Joins a door closer's spindle to the flat arm that the spindle turns.

- Datum: the arm's upper face, with the spindle axis square to it.
- Arm: S355 bar, 20 mm wide and 5 mm thick, ending 10 mm past the axis. It has a 9 mm square hole on the axis with 2.5 mm corner radii, sides parallel to the bar.
- Spindle: comes from above. 10.5 mm square, 12 mm long, with an M6 thread in its end. The M6 screw enters from below, through the arm.
- The fitter must be able to put the arm on in steps finer than a quarter turn.
- Torque: up to 32 N m in daily use, 60 N m at worst, both ways.
- 200,000 a year, for indoor use, black.

Two 10.7 mm squares set 45° apart make an eight-point socket, so the arm goes on in 45° steps with 0.2 mm of play. The full flanks are 12.5 mm deep, under a shallow 16 mm recess, and take the whole 12 mm square. The points reach 15.1 mm across, so a 20 mm body leaves 2.4 mm of wall there.

At this volume it is cold formed from C10C wire, which also welds well. The floor is pierced 6.6 mm for the screw. An 8.8 mm square spigot, as long as the arm is thick, centres the hub and clocks the socket to the bar.

Hub and bar are equally wide, so a fillet weld would have no ledge at the sides. A 2 mm chamfer round the foot makes a groove for the seam instead. Shear in it is 60,000 / (2π × 9² × 2) = 59 MPa.

The model, in CadQuery:

```python
"""Hub."""

import cadquery as cq

ARM_T = 5
SCREW_HOLE = 6.6  # for the M6 spindle screw
HUB_D, HUB_H, HUB_EDGE_R = 20, 17, 0.8
SPIGOT = 8.8
SPIGOT_R = 2.5
GROOVE = 2  # chamfer at the hub's foot, which the weld fills
RECESS_D, RECESS_H = 16, 1
SOCKET = 10.7  # two squares, for a 10.5 mm square closer spindle
SOCKET_H = 13.5

square = cq.Workplane("XY", origin=(0, 0, HUB_H)).rect(SOCKET, SOCKET).extrude(-SOCKET_H)
star = square.union(square.rotate((0, 0, 0), (0, 0, 1), 45))

spigot = (
    cq.Workplane("XY")
    .rect(SPIGOT, SPIGOT)
    .extrude(-ARM_T)
    .edges("|Z")
    .fillet(SPIGOT_R)
)

hub = (
    cq.Workplane("XY")
    .circle(HUB_D / 2)
    .extrude(HUB_H)
    .edges("<Z")
    .chamfer(GROOVE)
    .edges(">Z")
    .fillet(HUB_EDGE_R)
    .union(spigot)
    .faces(">Z")
    .workplane(origin=(0, 0, HUB_H))
    .cboreHole(SCREW_HOLE, RECESS_D, RECESS_H)
    .cut(star)
)

result = hub
```
